Behind the battery opening in a combat robot's 3 mm floor, the sheet needs stiffening where the battery tray hangs from it. The tray weighs about 6 kg loaded, so a landing at four times its weight puts some 90 N on this edge. Taking x from the centre line and distances back from the opening's rear edge, M5 screws come up from below at 13.5: those at x −168, −100 and 168 hold the piece to the floor, and those at −63, 42 and 147 carry the tray and are undone at every battery change, with no access from above. The sheet itself is held by screws into the frame's side rails at x ±216; gear cases leave 368 mm of length, motors leave 27 mm of height, and one piece is needed.

The edge has to resist bending over the 432 mm between the rail screws, since the floor screws hold the piece only to the sheet that it stiffens. A sawn piece of 20 × 20 × 3 angle does that with no forming. Its second moment is about 4,000 mm⁴, so over that whole span 90 N in the middle bends it by 90 × 432³ / (48 × 69,000 × 4,000) = 0.55 mm. From the end screws to the rail screws, 48 mm on each side, the sheet bends alone. If only a 20 mm strip of it works, that adds 90 × 48³ / (6 × 69,000 × 45) = 0.53 mm, at a stress of 45 × 48 / 30 = 72 MPa, well under the 240 MPa or so at which the floor's 6061-T6 yields. The edge then sinks about 1.1 mm in such a landing and still carries the tray. A flat strip of 20 × 3 has only 45 mm⁴.

6061 keeps it to about 0.1 kg. It is 352 mm long, which leaves 8 mm to each gear case, and its 20 mm upright stays under the motors. The upright stands at the opening's edge, with the flat leg running back over the floor.

All six holes are 6.4 mm, for press-in M5 nuts. The tray screws can then be driven from below, and steel threads outlast tapped aluminium when the packs are changed often.

The part in build123d (millimetres):

```python
"""Floor stiffener.

x = 0 is the robot's centre line, and z = 0 the floor's upper face. y = 0 is the upright's front face,
1.5 mm behind the opening's rear edge, so the holes stand at y = 12. STIFFENER_Y and PACK_Y count from the floor's front edge.
"""

from build123d import *

STIFFENER_L, STIFFENER_W, STIFFENER_T, STIFFENER_Y, STIFFENER_SCREW_X = 352, 20, 3, 514, (-168, -100, 168)  # an angle behind the hatch
PACK_X = 42
PACK_Y = 399
STRAP_BOLT_Y = 71
TRAY_SCREW_X = ((-116, 0, 116), (-105, 0, 105))
CLINCH_HOLE = 6.4
BASE = (Align.CENTER, Align.CENTER, Align.MIN)
UP = (0, 0, 1)


def plain(at, along, d, depth):
    return dict(at=at, along=along, d=d, depth=depth)


def drill(holes):
    """Cuts a table of holes from the part being built."""
    for hole in holes:
        with Locations(Plane(origin=hole["at"], z_dir=hole["along"])):
            Cylinder(hole.get("ream", hole["d"]) / 2, hole["depth"], align=BASE, mode=Mode.SUBTRACT)
            if "tap" in hole:
                Cylinder(hole["tap"] / 2, hole["tap_depth"], align=BASE, mode=Mode.SUBTRACT)
            if "countersink" in hole:
                Cone(hole["countersink"] / 2, hole["d"] / 2, (hole["countersink"] - hole["d"]) / 2, align=BASE, mode=Mode.SUBTRACT)


STIFFENER_ROW = STIFFENER_Y + STIFFENER_W - 8
STIFFENER_SCREWS = [(x, STIFFENER_ROW) for x in STIFFENER_SCREW_X]
FRONT_TRAY_SCREWS, REAR_TRAY_SCREWS = ([(PACK_X + x, y) for x in row] for row, y in zip(TRAY_SCREW_X, (PACK_Y - STRAP_BOLT_Y, STIFFENER_ROW)))
STIFFENER_HOLES = [plain((x, y - STIFFENER_Y, 0), UP, CLINCH_HOLE, STIFFENER_T) for x, y in STIFFENER_SCREWS + REAR_TRAY_SCREWS]
length = STIFFENER_L
width = STIFFENER_W
height = STIFFENER_W
thickness = STIFFENER_T
holes = STIFFENER_HOLES

with BuildPart() as angle:
    with BuildSketch(Plane.YZ):
        Rectangle(width, thickness, align=Align.MIN)
        Rectangle(thickness, height, align=Align.MIN)
    extrude(amount=length / 2, both=True)
    drill(holes)

result = angle.part
```
